- Holds an inspection camera out in front of its mast and leads the cable to it.
- Datum: the mast's front flat, 17.3 wide, with an M14 x 1.5 internal thread, 10 usable.
- At 62 in front: the end face of the camera's neck, 22 across inside its chamfer, with an M14 x 1.5 internal thread 13 deep.
- The cable is 4 thick and must stay dry between the two.
- The camera weighs about 0.2 kg. For knocks, allow 20 N at 60 beyond its end face.
- Dry ice, wash water and grease.
- Quantity: 30 a year.

With a thread at each end and a cable inside, this is a hollow turned bar. Stainless 303 suits the wet and cuts clean threads.

The body is 62 long between shoulders, with a 10 long M14 x 1.5 thread beyond each. A 7 bore, drilled from both ends, gives the 4 mm cable 1.5 all round, and its mouths are chamfered so that they do not cut the sheath.

The shoulder at the mast is 17 across, to stay within the flat. The last 32 toward the camera are 21 across, for a broader seat on its neck. Threadlocker seals both threads.

The weakest place is the relief groove at the mast, 11.6 across with the 7 bore inside. A 20 N knock acts 122 away: 2.4 N m on 133 mm3, or 18 MPa.

The part in CadQuery (millimetres):

```python
"""Boom."""

import cadquery as cq

FINE, RELIEF = 1.5, 2.65  # pitch of both threads, and length of their relief grooves
EDGE = 0.5  # usual chamfer
BOOM_D, BOOM_L, SLEEVE_D, SLEEVE_L = 17, 62, 21, 32
BOOM_BORE, BOOM_THREAD, BOOM_THREAD_L = 7, 14, 10


def turned(*corners):
    """Solid turned about Z from a half section through corners (diameter, z)."""
    points = [(d / 2, z) for d, z in corners]
    return cq.Workplane("XZ").polyline(points).close().revolve(360, (0, 0), (0, 1))


root, step, end = BOOM_THREAD - 1.6 * FINE, BOOM_L - SLEEVE_L, BOOM_L + BOOM_THREAD_L
boom = turned(
    (BOOM_BORE, -BOOM_THREAD_L), (BOOM_THREAD, -BOOM_THREAD_L), (BOOM_THREAD, -RELIEF), (root, -RELIEF),
    (root, 0), (BOOM_D, 0), (BOOM_D, step), (SLEEVE_D, step),
    (SLEEVE_D, BOOM_L), (root, BOOM_L), (root, BOOM_L + RELIEF), (BOOM_THREAD, BOOM_L + RELIEF),
    (BOOM_THREAD, end), (BOOM_BORE, end),
)
# bore mouths, thread ends, then the lower rim of the sleeve
boom = boom.faces("<Z or >Z").edges(cq.selectors.RadiusNthSelector(0)).chamfer(EDGE)
boom = boom.faces("<Z or >Z").edges(cq.selectors.RadiusNthSelector(-1)).chamfer(1)
boom = boom.edges(cq.selectors.RadiusNthSelector(-1)).edges("<Z").chamfer(1)

result = boom
```
